This is the printed skin of a mixer's control panel. It labels and seals five keys, and leaves two displays and a lamp visible.

Datum: the start key's centre, in the panel's plane, y up the slope. The panel's shallow recess is sunk to suit your thickness. Its lower edge is a smooth curve through (0, -27), (±35.5, -23.5), (±62, -14), (±86, 3), (±103, 25) and (±118, 56.5), about 0.3 mm larger all round; a straight line closes the top, with 7 mm corners.

Switch buttons, 3.5 mm across, stand at (0, 0) and (±32, ±10). They end 0.1 mm above the panel's surface, need 1.6 N and travel 0.25 mm. Nothing may rest on them between presses. The displays are 50.3 x 19 mm at (±32, 32), behind a smoked sheet of 140 x 26 mm, centred at (0, 32), that is stuck to your part. The lamp, 3 mm across, is at (64, 34), behind the same sheet.

Wiped daily with ethanol. 2,000 a year.

A thin film has to bend under a finger and survive ethanol, so I choose polyester (PET), 0.254 mm thick. It is printed, drawn hot over a small former to raise the keys, then trimmed to its outline.

Each key is a flat pad 14 mm across, raised 0.6 mm on a sloping edge. The pad's underside then stands about 0.25 mm above the switch button, so the film does not load the switch at rest. The raised edge also lets a gloved finger find the key.

Two openings of 50 x 17 mm frame the digits, and the smoked sheet bonded behind closes them. The lamp shows through a 3.6 mm hole. At least 4.8 mm of film is left between neighbouring keys, and more than 5 mm between keys, windows and lamp, which gives the adhesive enough width to seal.

The part in build123d (millimetres):

```python
"""Overlay. z = 0 is the film's underside, 0.254 mm below the panel's surface."""

from build123d import *

PANEL_EDGE = [(0, -27), (35.5, -23.5), (62, -14), (86, 3), (103, 25), (118, 56.5)]
FILM = 0.254
KEYS = [(0, 0), (-32, 10), (-32, -10), (32, 10), (32, -10)]
KEY_D = 14
KEY_RISE = 0.6
WINDOWS, WINDOW = [(-32, 32), (32, 32)], (50, 17)
LAMP, LAMP_D = (64, 34), 3.6
UP = (Align.CENTER, Align.CENTER, Align.MIN)


def panel_outline(grow):
    half_w, back = PANEL_EDGE[-1]
    points = [(x * (1 + 1.5 * grow / half_w), back + grow + (y - back) * (1 + 2 * grow / (back - PANEL_EDGE[0][1]))) for x, y in PANEL_EDGE]
    with BuildSketch() as outline:
        with BuildLine():
            bow = Spline([(-x, y) for x, y in points[:0:-1]] + points)
            Line(bow @ 1, bow @ 0)
        make_face()
        fillet(outline.vertices(), 7 + grow)
    return outline.sketch


def overlay_outline():
    with BuildSketch() as outline:
        add(panel_outline(0))
        with Locations(*WINDOWS):  # the film's clear panes are openings with the window bonded behind
            RectangleRounded(*WINDOW, 1, mode=Mode.SUBTRACT)
        with Locations(LAMP):
            Circle(LAMP_D / 2, mode=Mode.SUBTRACT)
    return outline.sketch


with BuildPart() as overlay:
    extrude(overlay_outline(), FILM, dir=(0, 0, 1))
    with Locations(*KEYS):  # embossed keys
        with Locations((0, 0, FILM)):
            Cone(KEY_D / 2 + KEY_RISE, KEY_D / 2, KEY_RISE, align=UP)
        Cone(KEY_D / 2 + KEY_RISE, KEY_D / 2, KEY_RISE, align=UP, mode=Mode.SUBTRACT)

result = overlay.part
```
